A robot's battery is held down by two steel straps, and we need something between each strap and the battery so that it neither rattles nor gets scratched.

The battery is 140 mm wide across the robot, weighs 5.4 kg, and has a plastic case whose top edges are rounded by 3 mm. A strap is 25 mm wide and passes over it from side to side. Its underside lies 2 mm above the battery's top, and its inside corners, 141.6 mm apart, have a 2 mm radius. Battery heights vary a little from pack to pack.

The part should stay with the strap when the battery is changed. It sits indoors in a closed base. 1,600 a year.

The gap is 2 mm and it varies, so the part has to be soft and thicker than the gap. Foam 3 mm thick is squeezed by 1 mm, which keeps it pressing on a pack that is slightly low and lets it give under one that is slightly high.

It is as wide as the strap, 25 mm, and 130 mm long. That ends it 5 mm short of the battery's sides, so it lies only on the flat of the case and stays out of the strap's bends.

A steel-rule die cuts the outline from self-adhesive sheet in one stroke. The adhesive side goes on the strap, so pad and strap come off together. The corners have a 2 mm radius, because a sharp corner is where a stuck pad starts to peel.

The part in CadQuery (millimetres):

```python
"""Strap pad."""

import cadquery as cq

battery_size = (140, 210, 125)
strap_w = 25
strap_pad = 3

result = (
    cq.Workplane("XY")
    .rect(battery_size[0] - 10, strap_w)
    .extrude(strap_pad)
    .edges("|Z")
    .fillet(2)
)
```
